**Background:** The lifting column of a wafer-carrier robot is a tube that stands on a turning flange. A ring is needed to join them, and must leave the inside open for cables and air.

- Flange, the datum: flat top with a spigot 112 mm across and 3 mm high, and eight M6 threads on a 159 mm circle.
- Column: 146 mm outside, 120 mm inside. Its lower end has a register 121 mm across and 4 mm deep, and twelve M5 threads, 12 mm deep, on 131 mm. It is cut to length to suit.
- The flange's top can't be reached once the column stands on it, except from outside the tube.
- Outside the column nothing, screws included, may stand more than 19 mm above the flange. A motor stands 90 mm from the axis.
- Loads: 260 N m of bending. A turning stop brings 14 kN × 0.077 m = 1,080 N m, an estimate to be tested.
- Forty are needed each year.

Two rings of screws solve the access. Twelve M5 screws first hold the ring to the column from below, on the bench. Their heads lie in counterbores 5.5 mm deep, so the ring still sits flat on the flange. Eight M6 screws then go in from above, outside the tube.

That sets the diameter. On the 159 mm circle the 10 mm heads clear the column by 1.5 mm, and 176 mm outside leaves 3.5 mm beyond them.

The ring is 12 mm thick. With 6 mm heads on top it stays 1 mm inside the 19 mm limit, and 6.5 mm of metal remains under the M5 heads. Bending pulls the worst M6 screw with 4 × 260 / (8 × 0.159) = 820 N, and the worst M5 with 660 N.

The turning stop is the harder load. Friction must carry it, so all twenty screws are of class 10.9. With a friction of 0.15, the M6 at 13 kN each hold 8 × 13 kN × 0.15 × 0.0795 m = 1,240 N m, and the M5 at 9 kN each hold 12 × 9 kN × 0.15 × 0.0655 m = 1,060 N m. Against 1,080 N m the twelve M5 fall just short. If they slip, the column turns by the play in their holes, 0.5 mm at most, until the screws bear with 1.4 kN each. They stand that, but the arm's heading must then be set again. Stainless A2-70 screws would hold only half as much. So the ring as drawn must change: it and the column's lower end need sixteen M5 on the same circle, which hold 16 × 9 kN × 0.15 × 0.0655 m = 1,410 N m. At 25 mm apart, their 9.5 mm counterbores have ample room.

A 112 mm bore fits the flange's spigot, and a register 3 mm high centres the column. Both are turned, in 6061-T6, so that the column stands true to the axis.

The model, in build123d:

```python
"""Column foot."""

from collections import namedtuple
from math import cos, radians, sin
from build123d import *

UP, DOWN = (0, 0, 1), (0, 0, -1)
STANDING = (Align.CENTER, Align.CENTER, Align.MIN)
HANGING = (Align.CENTER, Align.CENTER, Align.MAX)
Metric = namedtuple("Metric", "pitch clear head sink key")
METRIC = {2: Metric(0.4, 2.4, 3.8, 4.2, 1.5), 2.5: Metric(0.45, 2.9, 4.5, 5, 2), 3: Metric(0.5, 3.4, 5.5, 6, 2.5),
          4: Metric(0.7, 4.5, 7, 8, 3), 5: Metric(0.8, 5.5, 8.5, 9.5, 4), 6: Metric(1, 6.6, 10, 11, 5),
          8: Metric(1.25, 9, 13, 14.5, 6)}
SLIP = 0.04  # off the diameter of a pilot
EDGE = 0.6
LEAD_IN = 0.5
COLUMN_REGISTER = 121
COLUMN_CIRCLE = 131
COLUMN_SCREWS = 12
FLANGE_D = 176
FLANGE_CIRCLE = 159
FLANGE_SCREWS = 8
RING_T = 12
RING_BORE = 112
SPIGOT = 3
SINK = {"foot": 8, "top": 5.5, "rib": 6, "housing": 20, "gusset": 7, "cheek": 6.5, "block": 3, "flange": 6, "column": 5.5, "cap": 5, "hub": 4,
        "tool plate": 6, "hanger": 4, "extension": 4.5, "jaw": 3, "finger": 2.5, "pad": 2.5, "elbow stop": 6.5}


def spots(points, way=UP):
    return [Plane(p, z_dir=way).location for p in points]


def circle_of(d, count, z=0, way=UP, x=0):
    turns = [radians((k + 0.5) * 360 / count) for k in range(count)]
    return spots([(x + d / 2 * cos(t), d / 2 * sin(t), z) for t in turns], way)


def disc(d, z0, z1, mode=Mode.ADD, x=0, y=0):
    with Locations((x, y, min(z0, z1))):
        Cylinder(d / 2, abs(z1 - z0), align=STANDING, mode=mode)


def bore(d, z0, z1, x=0, y=0):
    disc(d, z0, z1, Mode.SUBTRACT, x, y)


def lead_in(places, d):
    with Locations(*places):
        Cone(d / 2, d / 2 + LEAD_IN, LEAD_IN, align=HANGING, mode=Mode.SUBTRACT)


def seat(d, floor, mouth, x=0):
    """A bore that centres something, with a lead-in at its mouth."""
    bore(d, floor, mouth, x)
    lead_in([Pos(x, 0, mouth) * Rot(X=180 * (mouth < floor))], d)


def drill(places, d, depth):
    with Locations(*places):
        Cylinder(d / 2, depth, align=HANGING, mode=Mode.SUBTRACT)


def clear(places, m, depth, counterbore=0):
    drill(places, METRIC[m].clear, depth)
    if counterbore:
        drill(places, METRIC[m].sink, counterbore)


def rim_at(part, z):
    """The outer edges of the largest level face at that height."""
    level = [f for f in part.faces().filter_by(Plane.XY) if abs(f.center().Z - z) < 1e-4]
    return max(level, key=lambda f: f.outer_wire().length).outer_wire().edges()


with BuildPart() as p:
    disc(FLANGE_D, 0, RING_T)
    disc(COLUMN_REGISTER - SLIP, RING_T, RING_T + SPIGOT)
    chamfer(rim_at(p, RING_T) + rim_at(p, RING_T + SPIGOT), EDGE)
    seat(RING_BORE, RING_T + SPIGOT, 0)
    clear(circle_of(COLUMN_CIRCLE, COLUMN_SCREWS, 0, DOWN), 5, RING_T, SINK["column"])
    clear(circle_of(FLANGE_CIRCLE, FLANGE_SCREWS, RING_T), 6, RING_T)

result = p.part
```
